Staff tap orders on a touchscreen in the robot's head, and this front frame holds it. The datum is the centre of the plane of the surrounding rim's front edge. The rim measures 292 × 194 mm with slightly bowed sides, and its wall is 2.8 mm thick. The screen is 233 × 138 mm, its picture 223 × 126 mm, with the glass in the datum plane. Tapping screws of 2.9 mm come from behind at (0, 80), (±108, ±76) and (±129, 0), through wells that end 12.5 mm behind the plane. Four microphones sit at (±18, 83) and (±54, 83), and a camera lens of 13 mm at (0, −80). Fingers press with up to 50 N; spills are wiped off. 2,000 a year.

Seven bosses, a window and a visible face in one piece point to a moulding, in black PC-ABS. The plate is 3.5 mm thick and lies on the rim's edge.

The window is exactly the picture's size and flares by almost 4 mm a side towards the front, so a finger reaches the picture's edge. Behind it the screen overlaps by 5 to 6 mm, about 4,000 mm² for the adhesive; 50 N in the middle pull on it with only 0.012 MPa. In a corner of the picture they also tilt the screen about both axes, and with frame and glass taken as stiff the adhesive's corner sees 0.012 + 0.016 + 0.022 = 0.05 MPa. Acrylic foam tape is commonly allowed about 0.08 MPa for short loads, so it holds.

The bosses are 5.8 mm thick and reach back to the wells, so no screw shows in front. A lip 2 mm deep stands about 1 mm inside the rim and centres the frame roughly before the screws go in. The microphones get 2.5 mm ports, and the lens a 13.4 mm hole.

The model, in CadQuery:

```python
"""Bezel. Its front face lies on z = 0, 3.5 mm in front of the datum plane; x points to the robot's left, y up the face and z out of it."""

import math
import cadquery as cq

DRAFT = math.tan(math.radians(1))  # on the upright walls of mouldings
SIDES = (1, -1)  # left, right
PILOT = {2.9: 2.5, 3.5: 3}  # mouths of the cored holes for tapping screws
HEAD_HALF = 146
HEAD_HIGH = 97
HEAD_CORNER = 38
BEZEL_T = 3.5
TOUCH_HALF, TOUCH_HIGH = 111.5, 63  # viewing area of a 10.1 inch display
MIC_PITCH, MIC_V, MIC_PORT = 36, 83, 2.5
FACE_EYE_V, FACE_EYE_D = -80, 13
HEAD_SCREWS = [(0, 80)] + [(side * u, v) for u, v in ((108, 76), (129, 0), (108, -76)) for side in SIDES]


def oblong(half_u, half_v, radius, z):
    return cq.Sketch().rect(2 * half_u, 2 * half_v).vertices().fillet(radius).moved(cq.Location((0, 0, z)))


def bowed(half, near, far, side_bow, end_bow, corner, by, z):
    """Four bowed faces and four corners, set in by so much."""
    side = cq.Vector(half - side_bow, 0)
    arcs = []
    for apex, way in ((near, -1), (far, 1)):
        end = cq.Vector(0, apex - way * end_bow)
        a, b, span = side_bow - corner, end_bow - corner, end - side
        along = (a * a - b * b + span.Length**2) / (2 * span.Length)
        centre = side + span.normalized() * along + cq.Vector(-span.y, span.x).normalized() * (way * math.sqrt(a * a - along * along))
        to_side, to_end = (centre - side).normalized(), (centre - end).normalized()
        arcs.append([centre + n * (corner - by) for n in (to_end, (to_end + to_side).normalized(), to_side)[::-way]])
    right = [*arcs[0], cq.Vector(half - by, 0), *arcs[1]]
    ring = [*right, cq.Vector(0, far - by), *(cq.Vector(-p.x, p.y) for p in reversed(right)), cq.Vector(0, near + by), right[0]]
    ring = [cq.Vector(p.x, p.y, z) for p in ring]
    return cq.Wire.assembleEdges([cq.Edge.makeThreePointArc(*ring[k : k + 3]) for k in range(0, 16, 2)])


def head_line(by, z):
    return bowed(HEAD_HALF, -HEAD_HIGH, HEAD_HIGH, 900, 1500, HEAD_CORNER, by, z)


def boss(tip, length, screw=3.5):
    """A boss for a tapping screw, from its tip up to the wall."""
    return cq.Solid.makeCone(screw, screw + DRAFT * length, length, cq.Vector(*tip))


def pilot(tip, length, screw=3.5):
    radius = PILOT[screw] / 2
    return cq.Solid.makeCone(radius, radius - 0.6 * DRAFT * length, length, cq.Vector(*tip))


HEAD_WELL_Z = -16  # where the back's wells meet the bezel's bosses

plate = cq.Solid.makeLoft([head_line(1.2, -BEZEL_T), head_line(1.3, -1), head_line(2.3, 0)], True)
lip = cq.Solid.extrudeLinear(head_line(3.8, -BEZEL_T), [head_line(5.3, -BEZEL_T)], cq.Vector(0, 0, -2))  # lip inside the rim
window = cq.Workplane("XY").placeSketch(
    *(oblong(TOUCH_HALF + by, TOUCH_HIGH + by, 1 + by / 2, z) for by, z in ((0, -BEZEL_T - 1), (0, 0.7 - BEZEL_T), (5, 1)))
).loft(ruled=True)
bosses = [boss((u, v, HEAD_WELL_Z), -HEAD_WELL_Z - 2, 2.9) for u, v in HEAD_SCREWS]
pilots = [pilot((u, v, HEAD_WELL_Z), -HEAD_WELL_Z - BEZEL_T, 2.9) for u, v in HEAD_SCREWS]

bezel = (
    cq.Workplane(obj=plate)
    .union(cq.Workplane(obj=lip))
    .cut(window)
    .union(cq.Workplane("XY").newObject(bosses))
    .cut(cq.Workplane("XY").newObject(pilots))
)
bezel = bezel.center(0, MIC_V).rarray(MIC_PITCH, 1, 4, 1).hole(MIC_PORT)
bezel = bezel.center(0, FACE_EYE_V - MIC_V).pushPoints([(0, 0)]).hole(FACE_EYE_D + 0.4)

result = bezel
```
